A ground 12 mm rod slides 7 mm in a polishing head's plastic housing. We need the piece that guides and seals it. Heights are from its seat under the housing, up being positive.

The housing has a 20.00 mm bore, 32.5 mm deep, and three M3 inserts at 15 mm radius. The bore's mouth is coned out to 21.2 mm over its first 1.5 mm, and a 12.2 mm hole runs on from its top, with room for the rod's end. Hose fittings start at 22 mm. Below, there is a 27 mm hole in the moving base, free down to -23.5 mm.

A side load of 750 N acts on the rod at -38 mm, and at -45 mm when the housing is at the top of its travel. The rod's upper end is then at 27.5 mm. Friction must stay under 200 N at a coefficient of 0.1. Air at 74 kPa below must not leak past the rod or round the outside into the bore above. The piece should come out for service. Dry air inside, 400 a year.

Friction follows the side reactions, and these shrink when the guides are far apart and the lower one is near the load. So the piece does not end at its seat: a nose of 10 mm radius reaches down to -22.5 mm, inside the base's hole.

A bought PTFE-lined bush, 12 x 14 x 12, is pressed into each end, 42.5 mm between centres. At the top of the travel, the worst place, the reactions add up to about 1,830 N, or 183 N of friction. The lower bush then takes 1,290 N, which is 9 MPa.

Two grooves inside hold O-rings on the rod, and one outside seals against the housing.

I turn it from 316L, so both bush bores sit in one stiff piece. The body is 20.08 mm, a press fit in the plastic. Its 38 mm flange takes three screws and has three M3 jacking holes to push it out again. That takes M3 screws 35 mm long, threaded up to the head: the tight fit is 29 mm long, and the 10 mm fixing screws reach only 6 mm past the flange.

The model, in CadQuery:

```python
"""Bushing."""

import cadquery as cq

BUSH_R = 10
BUSH_L = 32
BUSH_NOSE = 22.5
BUSH_PRESS = 0.08
BORE_R = 6.1
BUSH_FLANGE_R, BUSH_FLANGE_T, BUSH_SCREW_R, BUSH_SCREW_HOLE = 19, 4, 15, 3.8
LINER_D = 14
LINER_L = 12
ROD_SEALS, ROD_GROOVE_R, BUSH_SEAL, BUSH_GROOVE_R, GLAND_W = (11, 16), 7.65, 5, 8.4, 2.8

BUSH_OUTER_R, LINER_R = BUSH_R + BUSH_PRESS / 2, LINER_D / 2

# Seals the rod, and guides it in two PTFE-lined bushes, the lower close to the side load; long screws in its flange jack it out
bushing = (
    cq.Workplane("XZ")
    .moveTo(LINER_R + 0.35, -BUSH_NOSE)
    .lineTo(BUSH_R, -BUSH_NOSE)
    .lineTo(BUSH_R, -BUSH_FLANGE_T - 1)
    .tangentArcPoint((BUSH_R + 1, -BUSH_FLANGE_T), relative=False)
    .lineTo(BUSH_FLANGE_R, -BUSH_FLANGE_T)
    .lineTo(BUSH_FLANGE_R, 0)
    .lineTo(BUSH_OUTER_R + 0.5, 0)
    .tangentArcPoint((BUSH_OUTER_R, 0.5), relative=False)
    .lineTo(BUSH_OUTER_R, BUSH_L - 1.5)
    .lineTo(BUSH_R - 0.6, BUSH_L)
    .lineTo(LINER_R + 0.35, BUSH_L)
    .lineTo(LINER_R, BUSH_L - 1)
    .lineTo(LINER_R, BUSH_L - LINER_L)
    .lineTo(BORE_R, BUSH_L - LINER_L)
    .lineTo(BORE_R, LINER_L - BUSH_NOSE)
    .lineTo(LINER_R, LINER_L - BUSH_NOSE)
    .lineTo(LINER_R, 1 - BUSH_NOSE)
    .close()
    .revolve(360, (0, 0), (0, 1))
)

for z in ROD_SEALS:
    bushing = bushing.cut(
        cq.Workplane("XY", origin=(0, 0, z - GLAND_W / 2)).circle(ROD_GROOVE_R).extrude(GLAND_W)
    )

bushing = bushing.cut(
    cq.Workplane("XY", origin=(0, 0, BUSH_SEAL - GLAND_W / 2))
    .circle(BUSH_FLANGE_R)
    .circle(BUSH_GROOVE_R)
    .extrude(GLAND_W)
)

screw_holes = (
    cq.Workplane("XY")
    .polarArray(BUSH_SCREW_R, 0, 360, 3)
    .circle(BUSH_SCREW_HOLE / 2)
    .extrude(-BUSH_FLANGE_T)
)
jack_holes = (
    cq.Workplane("XY")
    .polarArray(BUSH_SCREW_R, 60, 360, 3)
    .circle(3 / 2)
    .extrude(-BUSH_FLANGE_T)
)

result = bushing.cut(screw_holes).cut(jack_holes)
```
